Front wall of a compressor cabinet; it carries the electrics, the controls and both doors' hinges. 1,500 a year, dusty rooms. Millimetres from mid-width at deck level on the front face, x rearward.

- Room: y=±300, deck to roof at z=714; above z=690 only y=±299, inside the roof's rim; y<−282 stays free below z=6 and above z=684.
- M6 at x=15: deck y=−260/−40/240, roof y=±190.
- Electrical box behind, centre (135,304): M6 on 230×567; lid, M6 on 230×514. Its 256×460 gear plate, centre (135,320), goes in from the front.
- At z=641: controller 138×52, y=0, M3 on 150×44; stop contacts 30×40, y=114, M3 on 49×49; M40 gauge, y=−114; console, M6, y=±163.5.
- Side y=300, M5 hinges at z=125±15 and 525±15: front door x=11.5, service door x=126; its opening starts at x=140.
- Side y=−296: panel pegs in 9 mm grommet holes, x=15, z=95/595.
- Latch (−240,345): cam, 18 wide, passes at z=336–387.
- M6 earth stud (268,587.5).

This wall is a mounting face for bought and folded units, and a post for two doors. I make it from one 1.5 mm sheet of DC01, laser cut and folded, then powder coated with the earthing faces masked so that the stud makes contact.

- **Post:** the flange at y = 300 is 140 mm deep, up to the service opening. Both hinge rows therefore sit on one piece of sheet. A 15 mm lip stiffens its free edge.
- **Other flanges:** 27 mm deep, which leaves room for the M6 screws 15 mm from the front face.
- **Box opening:** 270 × 494 mm. The gear plate passes with 7 mm at each side and 1 mm at the top.
- **Controls:** 140 × 54 mm for the controller, 34 × 44 mm for the stop contacts and a 40.5 mm hole for the gauge.
- **Latch:** a window 36 mm wide and 64 mm high passes the upright cam. Turned toward the near edge, the cam grips behind the sheet.
- **Corners:** 18 mm notches at the near side keep the required space free.

CAD program (CadQuery, mm):

```python
"""Front frame. Carries the electrics; its wide far flange is the post that both doors hang on."""

import cadquery as cq


def pattern(centre, width, height):
    return [(centre[0] + u * width / 2, centre[1] + v * height / 2) for u in (-1, 1) for v in (-1, 1)]


M40 = (40, 1.5)
CLEAR = {3: 3.4, 4: 4.5, 5: 5.5, 6: 6.6, 8: 9, 10: 11}
CLINCH, STANDOFF_HOLE = {3: (4.2, 6.3, 1.5), 4: (5.4, 7.9, 2), 5: (6.4, 8.7, 2), 6: (8.75, 11, 4)}, 8.75  # self-clinching nuts: hole, body, height
LENGTH, HEIGHT = 630, 955
WIDTH = 600
END, SIDE = LENGTH / 2, WIDTH / 2
DECK = 240
ROOF_H = 25
DOOR_T = 25
FRAME_T = 1.5
PANEL_T = 1
EAVE = HEIGHT - ROOF_H
WALL_H, CEILING = EAVE - DECK, HEIGHT - PANEL_T
MID_Z = DECK + WALL_H / 2
SEAM, PANEL_GAP = 1, 2
PANEL_RIM = 15
FRAME_RIM = 27
FRAME_X = -283  # faces toward the front
FRAME_NOTCH, FRAME_INSET = (18, 6), 4  # room for the side panel's rims and for its grommets
POST_X = -143
HINGE_HOLES = 30
DOOR_PIN, SERVICE_PIN = (FRAME_X - END + DOOR_T) / 2, POST_X + SEAM
HINGE_ZS = (MID_Z - 220, MID_Z + 180)
CAM_L = 42
CAM_W = 18
DOOR_LATCH = (-240, MID_Z)
PEG_HOLE = 9
PEGS = [(FRAME_X + 15, z) for z in (MID_Z - 250, MID_Z + 250)]
BOX_YS, BOX_ZS, BOX_LIP = (-10, 280), (272, 816), 21
BOX = (sum(BOX_YS) / 2, sum(BOX_ZS) / 2)
BOX_W, BOX_H = BOX_YS[1] - BOX_YS[0], BOX_ZS[1] - BOX_ZS[0]
BOX_OPENING = (BOX_W - 20, BOX_H - 50)
CONSOLE_W = 304
CONTROL_Z = 881
CONTROLLER, STOP_POD, GAUGE = ((y, CONTROL_Z) for y in (0, 114, -114))
POD_HOLES = 49
STOP_CONTACTS = (30, 40, 40)
CASE = (138, 52, 30)
BEZEL_HOLES = (150, 44)
EARTH_STUD = (268, BOX_ZS[1] + BOX_LIP / 2 + 1)  # for frame and front door

SCREW_IN = 15  # from a fold to the screws in its flange
ROOF_SCREW_YS = (-190, 190)
FRAME_FOOT = [(FRAME_X + SCREW_IN, y) for y in (-260, -40, 240)]
ROOF_FRONT = [(FRAME_X + SCREW_IN, y) for y in ROOF_SCREW_YS]
BOX_SCREWS = pattern(BOX, BOX_W - 60, BOX_H + BOX_LIP + 2)
CONSOLE_SCREWS = [(s * (CONSOLE_W + BOX_LIP + 2) / 2, CONTROL_Z) for s in (-1, 1)]
BOX_LID_SCREWS = pattern(BOX, BOX_W - 60, BOX_H - 30)
HINGE_SCREWS = [  # from outside, into clinch nuts in the post
    (x, z + s * HINGE_HOLES / 2)
    for x in (DOOR_PIN + HINGE_HOLES / 2, SERVICE_PIN - HINGE_HOLES / 2)
    for z in HINGE_ZS
    for s in (-1, 1)
]
BEZEL_SCREWS = pattern(CONTROLLER, *BEZEL_HOLES) + pattern(STOP_POD, POD_HOLES, POD_HOLES)

# Sheet faces, drawn on in the cabinet's coordinates
WALL = cq.Plane.named("YZ", (0, 0, -DECK))
NEAR_FLANGE = cq.Plane.named("XZ", (-FRAME_X, FRAME_INSET - SIDE + FRAME_T, -DECK))
POST = cq.Plane.named("XZ", (-FRAME_X, SIDE, -DECK))
FOOT = cq.Plane.named("XY", (-FRAME_X, 0, 0))
TOP_FLANGE = cq.Plane.named("XY", (-FRAME_X, 0, CEILING - DECK - FRAME_T))


def holes(plane, points, d):
    """Plugs for round holes through a sheet."""
    return cq.Workplane(plane).pushPoints(points).circle(d / 2).extrude(FRAME_T)


def window(centre, width, height, radius):
    """A plug for a rounded opening in the wall."""
    return (
        cq.Workplane(WALL)
        .center(*centre)
        .rect(width, height)
        .extrude(FRAME_T)
        .edges("|X")
        .fillet(radius)
    )


def flange(origin, back, way, length):
    """A plain flange along way; back points from the fold into the wall."""
    t = FRAME_T
    return (
        cq.Workplane(cq.Plane(origin, back, way))
        .moveTo(3 * t, 0)
        .lineTo(2 * t, 0)
        .tangentArcPoint((0, 2 * t), relative=False)
        .lineTo(0, FRAME_RIM)
        .lineTo(t, FRAME_RIM)
        .lineTo(t, 2 * t)
        .tangentArcPoint((2 * t, t), relative=False)
        .lineTo(3 * t, t)
        .close()
        .extrude(length)
    )


def post(origin, back, way, length):
    """The wide flange with a lip turned inward."""
    t, h = FRAME_T, POST_X - FRAME_X
    return (
        cq.Workplane(cq.Plane(origin, back, way))
        .moveTo(3 * t, 0)
        .lineTo(2 * t, 0)
        .tangentArcPoint((0, 2 * t), relative=False)
        .lineTo(0, h - 2 * t)
        .tangentArcPoint((2 * t, h), relative=False)
        .lineTo(PANEL_RIM, h)
        .lineTo(PANEL_RIM, h - t)
        .lineTo(2 * t, h - t)
        .tangentArcPoint((t, h - 2 * t), relative=False)
        .lineTo(t, 2 * t)
        .tangentArcPoint((2 * t, t), relative=False)
        .lineTo(3 * t, t)
        .close()
        .extrude(length)
    )


# A wall across the cabinet from deck to roof, notched for the side panel's rims
inner, low, high = SIDE - FRAME_NOTCH[0], FRAME_NOTCH[1], WALL_H - FRAME_NOTCH[1]
near, top, bend = FRAME_INSET - SIDE, CEILING - DECK, 2 * FRAME_T

part = (
    cq.Workplane("YZ")
    .polyline([
        (-inner, bend),
        (SIDE - bend, bend),
        (SIDE - bend, top - bend),
        (-inner, top - bend),
        (-inner, high),
        (near + bend, high),
        (near + bend, low),
        (-inner, low),
    ])
    .close()
    .extrude(FRAME_T)
    .union(flange((0, near, high), (0, 1, 0), (0, 0, -1), high - low))
    .union(post((0, SIDE, bend), (0, -1, 0), (0, 0, 1), WALL_H - PANEL_GAP - bend))
    .union(flange((0, -inner, 0), (0, 0, 1), (0, 1, 0), 2 * inner))
    .union(flange((0, inner, top), (0, 0, -1), (0, -1, 0), 2 * inner))
)

latch_centre = (DOOR_LATCH[0], DOOR_LATCH[1] + (CAM_L - CAM_W / 2) / 2)
part = (
    part
    .cut(window(BOX, *BOX_OPENING, 6))
    .cut(window(CONTROLLER, CASE[0] + 2, CASE[1] + 2, 3))
    .cut(window(latch_centre, 2 * CAM_W, CAM_L + CAM_W + 4, 4))
    .cut(window(STOP_POD, STOP_CONTACTS[0] + 4, STOP_CONTACTS[1] + 4, 4))
    .cut(holes(WALL, [GAUGE], M40[0] + 0.5))
    .cut(holes(WALL, BOX_LID_SCREWS, STANDOFF_HOLE))
    .cut(holes(NEAR_FLANGE, PEGS, PEG_HOLE))
    .cut(holes(POST, HINGE_SCREWS, CLINCH[5][0]))
    .cut(holes(WALL, BEZEL_SCREWS, CLINCH[3][0]))
    .cut(holes(WALL, [EARTH_STUD], CLEAR[6]))
    .cut(holes(FOOT, FRAME_FOOT, CLEAR[6]))
    .cut(holes(WALL, BOX_SCREWS + CONSOLE_SCREWS, CLEAR[6]))
    .cut(holes(TOP_FLANGE, ROOF_FRONT, CLINCH[6][0]))
)

result = part
```
